The sloping front of a bench instrument has a window for six push keys and a speed knob. A plate behind it must close the window, guide the keys and hold the knob's potentiometer. Positions are from the window's centre, x to the right and y up the slope.

- Window: 131 × 56 mm. The panel's flat inside is 83 mm high.
- Four M3 studs on the panel's back at x ±71, y ±22; 5.5 mm hexagon standoffs screw onto them.
- Keys: 15.4 mm stems with 18 mm flanges behind, at (−48, 0), (−16, 0), (−32, ±16) and (43, ±16).
- Potentiometer: M7 bush at (11, 0), reaching 5 mm forward from the plate's rear face; its nut is 2 mm thick.

Fingers touch the front all day. Hard pushes go through the keys to the board behind. Sixty are needed a year.

This is a flat piece with round holes, so it is laser-cut from 2 mm aluminium 5052 and powder coated. At 60 a year a stamping tool would not pay.

The thickness follows from the potentiometer: 5 mm of bush less 2 mm of plate leaves 3 mm of thread for a 2 mm nut. The outline is 152 × 68 mm. It laps the window by 10.5 mm at each end, enough to take the studs, and by 6 mm above and below, and it fits the panel's flat.

The key holes are 16 mm, 0.3 mm clear of the stems all round, and the 18 mm flanges can't come through. The closest holes are 22.6 mm apart and keep 6.6 mm of metal between them, 6 mm at the broken rims. The bush gets a 7.8 mm hole and the studs 3.4 mm, so that small errors of position don't jam the board that carries the potentiometer.

The laser leaves sharp edges, and a finger on a key meets the rim of its hole. So the rims of the six key holes are broken by 0.3 mm before the plate is coated. This is done on both faces, because the plate fits with either one forward. The flanges still lap the 16.6 mm rims by 0.7 mm all round. The other edges lie behind the panel or under the knob, out of a finger's reach, and stay as the laser cuts them.

CAD program (FreeCAD, mm):

```python
"""Keypad plate."""

import FreeCAD as App
import Part
from FreeCAD import Vector

SHEET = 2
KEYPAD_PLATE = (152, 68)
KEYPAD_STUDS = (142, 44)
KEY_D = 16
EDGE_BREAK = 0.3  # on both rims of each key hole, before the plate is coated
ARROWS_X, KEY_STEP, Z_KEYS_X, KNOB_X = -32, 16, 43, 11
KEYS = [(ARROWS_X + x, y) for x, y in ((-KEY_STEP, 0), (KEY_STEP, 0), (0, -KEY_STEP), (0, KEY_STEP))] + [(Z_KEYS_X, -KEY_STEP), (Z_KEYS_X, KEY_STEP)]
PCB_POTENTIOMETER_BUSH = 7  # bush thread, major diameter


def grid(dx, dy):
    return [(i * dx / 2, j * dy / 2) for i in (-1, 1) for j in (-1, 1)]


M3_CLEAR = 3.4  # ISO 273, medium

length, width = KEYPAD_PLATE
plate = Part.makeBox(length, width, SHEET, Vector(-length / 2, -width / 2, 0))
corners = [e for e in plate.Edges if abs(e.BoundBox.ZLength - SHEET) < 1e-3]
plate = plate.makeFillet(3, corners)

holes = []
for points, d in ((KEYS, KEY_D), ([(KNOB_X, 0)], PCB_POTENTIOMETER_BUSH + 0.8), (grid(*KEYPAD_STUDS), M3_CLEAR)):
    for x, y in points:
        holes.append(Part.makeCylinder(d / 2, SHEET + 2, Vector(x, y, -1)))
plate = plate.cut(holes)

rims = [e for e in plate.Edges if isinstance(e.Curve, Part.Circle) and abs(e.Curve.Radius - KEY_D / 2) < 1e-3]
plate = plate.makeChamfer(EDGE_BREAK, rims)

result = plate
Part.show(result)
```
